A micro servo must be held down on the flat ABS deck of a small robot, and this piece makes the joint. The servo's base is 22.8 x 12.2 mm and smooth; its mounting ears stay unused. If someone blocks the turning head, the servo twists on its seat with up to 0.16 N m for a moment. The head's ends, where a finger may stop it, are about 22 mm from its axis and 53 mm above the servo's base. Servo and head weigh about 30 g. The joint may add at most 2 mm of height, and must come apart for repair. A board stop stands 2.5 mm behind the servo, clear of the deck. Indoor use, 3,000 a year.

Screws would need the ears and brackets under them, so the joint is a pad of foam tape that sticks on both faces, with a cable tie over the servo. The pad can be peeled or cut away for a repair.

The pad is 22 x 13.5 mm, nearly the whole base. Laid 1.7 mm off centre lengthwise, it still bonds 20.7 mm of the base, and the full twist then shears the corners at about 160 × 12 / 12,150 = 0.16 MPa. That is bearable for moments but not for long, so it needs a test with the head held fast.

The pad alone doesn't hold if the robot is held and a finger stops the head at one end. The finger then pushes with 160 / 22 = 7.3 N, which tips the servo across its narrow base with 7.3 × 53 = 387 N mm and pulls the pad's long edge at about 6 × 387 / (20.7 × 12.2²) = 0.75 MPa. Plain foam tape can tear at that. With the head turned a quarter, the same push tips the servo lengthwise and pulls a short edge at about 6 × 387 / (12.2 × 20.7²) = 0.44 MPa, which plain tape can't be trusted to hold either. So a 3.5 mm cable tie goes over the servo's case, with its head under the deck; it is about 1 mm thick and passes through the 2.5 mm in front of the board stop. The deck's designer is asked for a slot of 4.5 x 1.5 mm along each long side of the pad, with its inner edge 7 mm from the servo's midline, just clear of the pad. The middle of the tie and of both slots must lie 6 mm in from the case's end away from its output, close beside the round towers on top; nearer the end, the tie has too little lever when the servo tips that way. The tie takes about 387 / 12.2 = 32 N across the base, and lengthwise, where the pad ends 2.1 mm short of the case and leaves a lever of 3.9 mm, 387 / (2 × 3.9) = 50 N in each leg. A tie's rating counts both legs of the loop, so that is about 100 N of the 135 N that such a tie holds; one 2.5 mm wide holds only 80 N. It is cut for a repair. Without the deck's slots there is no tie, and a blocked head can tear the servo off, so the robot isn't to be built without them.

At 1 mm thick, the foam makes up for small unevenness in both faces and keeps the head low. The extra width leaves 0.65 mm on each side for placing it by hand. It is die-cut as one rectangle, with corners rounded to 1 mm so that they don't lift.

The part in build123d (millimetres):

```python
"""Servo tape."""

from build123d import *

TAPE_T, TAPE_R = 1, 1  # double-sided foam tape
SERVO_TAPE = (22, 13.5)  # lies between the deck's slots for the servo's cable tie


def tape(length, width, thickness):
    with BuildPart() as pad:
        with BuildSketch():
            RectangleRounded(length, width, TAPE_R)
        extrude(amount=thickness)
    return pad.part


result = tape(*SERVO_TAPE, TAPE_T)
```
